On the shaft of a tiny servo motor, this pinion drives the first wheel of the gear train at up to 38,000 rpm in both directions, with 0.6 mN m at stall. Heights are from the motor's front face. The shaft is 0.8 mm across, ends at 2.6 and has a flat 0.25 mm from its axis over the last 1.5 mm. The acetal wheel has 32 teeth of module 0.15 at 20°, a tip diameter of 4.98 mm and a face from 2.15 to 2.95; its axis is 3.15 mm away, and it must turn 3.2 times slower. A deck lies below 1.1, with a 2.21 mm hole that the pinion passes when the motor goes in, and the roof's lowest point over the shaft is at 4.8. The air may be damp, and 60,000 pinions are needed a year.

A ratio of 3.2 on 32 teeth means 10 teeth. At stall they carry 0.6 / 0.75 = 0.8 N, which bends them with about 20 MPa on the 0.8 mm face. Damp nylon bears 45, and it runs well on acetal, so I mould the pinion in PA6.

The root circle is only 1.23 mm across, which leaves 0.23 mm round the bore. A plain hub, 2.1 mm across and 0.75 mm high, therefore surrounds the lower part of the bore and lets the melt fill round it.

The bore is blind and stops on the shaft's end. It is 0.03 mm tight beyond a short lead-in, and its flat carries the torque, since a press fit in nylon relaxes. The pinion is 3.4 mm long and ends 0.2 mm under the roof, so it can't climb off the shaft.

CAD program (CadQuery, mm):

```python
"""Motor pinion. Its blind bore stops on the end of the motor's shaft.
z = 0 is the hub's open end, 1.2 above the motor's front face. DECK_Z, SEAT_Z and PINION_Z
are heights from the servo's underside; SEAT_Z is the motor's front face."""

import math
import cadquery as cq


class Mesh:
    def __init__(self, module, pinion, wheel, shift, centres, pinion_d, wheel_d, backlash, clearance):
        self.module, self.pinion, self.wheel = module, pinion, wheel
        self.shift, self.centres = shift, centres
        self.pinion_d, self.wheel_d = pinion_d, wheel_d
        self.backlash, self.clearance = backlash, clearance


DECK_Z = 14.5
LEAD_IN = 0.1
MESHES = (
    Mesh(0.15, 10, 32, 0.35, 3.15, 1.9, 4.98, 0.025, 0.3),
    Mesh(0.2, 8, 33, 0.45, 4.08, 2.14, 6.75, 0.025, 0.3),
    Mesh(0.25, 9, 26, 0.4, 4.4, 2.93, 6.82, 0.02, 0.3),
    Mesh(0.28, 9, 21, 0.65, 4.4, 3.38, 6.57, 0.01, 0.2),
    Mesh(0.3, 8, 20, 0.55, 4.4, 3.26, 6.76, 0.01, 0.2),
)
PRESSURE_ANGLE = 20
PINION_Z, PINION_H = 14.6, 3.4  # it ends just under the roof, which keeps it on the shaft
PINION_HUB_D, PINION_HUB_H = 2.1, 0.75  # a plain hub lets the melt fill round the bore
SLIDE = 0.01
PRESS = 0.03
SNUG, RAMP_L = 0.01, 0.4  # how far a socket's flat stands proud, and the ramp that turns the shaft onto it
DECK_T = 1.1
SEAT_Z = DECK_Z - DECK_T
MOTOR_SHAFT_D = 0.8
MOTOR_SHAFT_L = 2.6
MOTOR_FLAT, MOTOR_FLAT_L = 0.25, 1.5


def polar(radius, angle):
    return (radius * math.cos(math.radians(angle)), radius * math.sin(math.radians(angle)))


def involute(angle):
    return math.tan(angle) - angle


def root_radius(mesh, mate_d, clearance):
    """The root circle clears the tips of the gear that it meshes with."""
    return mesh.centres - mate_d / 2 - clearance * mesh.module


def toothed(mesh, teeth, shift, tip_d, mate_d, clearance, first_tooth):
    """Outline of an involute spur gear with fully rounded roots, with a tooth at the angle first_tooth."""
    pitch, alpha = mesh.module * teeth / 2, math.radians(PRESSURE_ANGLE)
    base, root, tip = pitch * math.cos(alpha), root_radius(mesh, mate_d, clearance), tip_d / 2
    thickness = mesh.module * (math.pi / 2 + 2 * shift * math.tan(alpha)) - mesh.backlash / 2

    def half(radius):
        return math.degrees(thickness / (2 * pitch) + involute(alpha) - involute(math.acos(min(base / radius, 1))))

    start, step = max(root + 0.45 * mesh.module, base), 360 / teeth
    flank = [start + (tip - start) * (k / 5) ** 1.5 for k in range(6)]
    outline = cq.Workplane("XY").moveTo(*polar(start, first_tooth - half(start)))
    for k in range(teeth):
        at = first_tooth + k * step
        rising = [polar(r, at - half(r)) for r in flank]
        falling = [polar(r, at + half(r)) for r in reversed(flank)]
        outline = (
            outline.spline(rising[1:], includeCurrent=True)
            .threePointArc(polar(tip, at), falling[0])
            .spline(falling[1:], includeCurrent=True)
            .threePointArc(polar(root, at + step / 2), polar(start, at + step - half(start)))
        )
    return outline.close()


def pinion_teeth(mesh, toward):
    """The driving teeth of a mesh; a tooth points toward the wheel."""
    return toothed(mesh, mesh.pinion, mesh.shift, mesh.pinion_d, mesh.wheel_d, mesh.clearance, toward)


def flatted_socket(diameter, fit, flat, depth, flat_l):
    """Seat for a shaft's flatted end, from a mouth at z = 0 upward. The shaft slides and turns freely
    until the ramp has brought its flat round; only beyond that is the bore larger than the shaft by fit (negative: tight)."""
    guide, ramp = (diameter + SLIDE) / 2, max(depth - flat_l, 0)
    beyond_flat = (
        cq.Workplane("XZ")
        .polyline([(flat - SNUG, depth), (flat - SNUG, ramp + RAMP_L), (guide + SLIDE, ramp), (guide + SLIDE, depth)])
        .close()
        .extrude(diameter, both=True)
    )
    mouth = (
        cq.Workplane("XZ")
        .polyline([(0, 0), (guide + LEAD_IN, 0), (guide - SLIDE, LEAD_IN), (0, LEAD_IN)])
        .close()
        .revolve(360, (0, 0), (0, 1))
    )
    return (
        cq.Workplane("XY")
        .circle(guide)
        .extrude(ramp + RAMP_L)
        .union(cq.Workplane("XY").circle((diameter + fit) / 2).extrude(depth))
        .cut(beyond_flat)
        .union(mouth)
    )


teeth = pinion_teeth(MESHES[0], 180).extrude(PINION_H - PINION_HUB_H).translate((0, 0, PINION_HUB_H))
socket = flatted_socket(MOTOR_SHAFT_D, -PRESS, MOTOR_FLAT, SEAT_Z + MOTOR_SHAFT_L - PINION_Z, MOTOR_FLAT_L)
pinion = cq.Workplane("XY").circle(PINION_HUB_D / 2).extrude(PINION_HUB_H).union(teeth).cut(socket)

result = pinion
```
